A small quadcopter of 1.5 kg stands on four of these, one under each arm.

- Arm: 21 mm wide over its flat sides, which are plates 2 mm thick. It is open below, so only the plates' lower edges bear on the foot. x runs out from the craft's centre. Its underside is flat from x = 100 to 160 and rises towards the centre.
- Free length along the arm: x = 80 to 164. On the rear arm a thick lead crosses underneath, just inside this.
- A fuse and thick leads hang under the craft's middle, up to 16 mm below the arm's underside. They mustn't touch the floor.
- Load: 3.7 N standing; about 15 N when one foot lands first, plus the shock.
- It must not mark or slip on a sports-hall floor, and should spare the electronics.
- It must be replaceable in minutes. Four a year.

Foam answers both the floor and the shock, and weighs almost nothing. Four pieces are routed from knife-cut block.

The foot puts the arm 37 mm above the floor. That leaves 21 mm under the hanging leads for the foam to crush. It is 78 mm long and 48 mm wide, more than twice the arm's width, so the arm doesn't roll over on it.

A 21 mm channel in the top takes the arm, with shoulders 6 mm high, 5 mm of it beside the arm, that stop it from sliding sideways. The shoulders' outer edges are rounded to 10 mm: a band of tape runs over the arm and down the sides without cutting in, and a new foot needs only new tape.

The underside has waves 6 mm high at 26 mm pitch, running across the foot. Their ribs touch and give first; the full block follows in a hard landing.

The two plates' edges alone would bear on only 2 x 2 x 60 = 240 mm² of foam: 15 kPa standing and about 60 kPa on one foot, where soft foam gives way at about 4 kPa. They would sink in instead of crushing the block. So a strip of 1 mm glass laminate, 78 x 21 mm and 3 g, is glued to the channel's floor. The channel is cut 1 mm deeper for it, and the arm keeps its height. The strip spreads the load over 78 x 21 = 1638 mm², which brings the standing load down to 2.3 kPa. On one foot it is still 9.2 kPa, more than twice what soft foam bears, so the block is of a firmer foam, one that gives way at about 12 kPa. Under the strip that carries 20 N, against the 15 N on one foot. The shock of a landing still crushes it.

The part in CadQuery (millimetres):

```python
"""Foot. Egg-crate foam that gives way at about 12 kPa; its peaks run across as ribs.
x = 0 is the foot's middle, 121.5 mm out from the craft's centre; z = 0 is the floor."""

import cadquery as cq

ARM_W = 21
BELLY_Z = 37
STRIP_T = 1  # a laminate strip, glued to the channel's floor, spreads the load of the arm's two edges
FOOT_L = 78
FOOT_W = 48
FOOT_H = 42
FOOT_ROUND = 10
WAVES = 3
WAVE_H = 6

step = FOOT_L / WAVES / 4
wave_r = (step ** 2 + (WAVE_H / 2) ** 2) / WAVE_H
heights = (0, WAVE_H / 2, WAVE_H, WAVE_H / 2)
wave = [(-FOOT_L / 2 + k * step, heights[k % 4]) for k in range(4 * WAVES + 1)]

profile = cq.Workplane("XZ").moveTo(*wave[0])
for k in range(4 * WAVES):
    profile = profile.radiusArc(wave[k + 1], wave_r if k % 4 in (1, 2) else -wave_r)

foot = (
    profile
    .lineTo(FOOT_L / 2, FOOT_H)
    .lineTo(-FOOT_L / 2, FOOT_H)
    .close()
    .extrude(FOOT_W / 2, both=True)
    .faces(">Z").edges("|X").fillet(FOOT_ROUND)
)
channel = (
    cq.Workplane("XY", origin=(0, 0, BELLY_Z - STRIP_T))
    .box(FOOT_L, ARM_W, FOOT_H, centered=(True, True, False))
)

result = foot.cut(channel)
```
